- Sets the end play of a motor's rotor, which must come out between 0.05 and 0.2 mm.
- Sits on an 8 mm shaft, between the inner ring of a ball bearing and a DIN 471 retaining ring, and turns with both.
- Bearing: the inner ring's face is 11 mm across. A fixed shield begins at 11.3 mm, 0.35 mm below that face.
- Retaining ring: its lugs sweep a 14 mm circle, over the shield.
- The space to fill varies from motor to motor and calls for 0.3 to 0.9 mm.
- From 20 to 80 °C, the aluminium housing takes up about 0.03 mm of the play.
- 5,000 fitted each year, outdoors.

Holding every length in the rotor and housing closely enough would cost more than measuring the space and picking a washer. So this is one of a set from 0.3 to 0.9 mm in steps of 0.1 mm. The permitted play spans 0.15 mm, so one step always lands inside it, and its lower limit of 0.05 mm outlasts the 0.03 mm lost to heat.

The one shown is 0.5 mm thick. Its outside is 11 mm, the full face of the inner ring, yet clear of the fixed shield at 11.3 mm. It also lifts the retaining ring's lugs away from that shield. The 8.1 mm bore slips over the shaft by hand.

It is stamped from brass strip, which does not rust; each thickness comes from its own strip.

The model, in FreeCAD:

```python
"""Front shim."""

import FreeCAD as App
import Part
from FreeCAD import Vector

WASHER_D, WASHER_BORE = 11, 8.1
SHIM_T = 0.5  # picked at assembly from 0.3 to 0.9, in steps of 0.1, for an end play of 0.05 to 0.2
outside = WASHER_D
bore = WASHER_BORE
length = SHIM_T

result = Part.makeCylinder(outside / 2, length).cut(Part.makeCylinder(bore / 2, length))
Part.show(result)
```
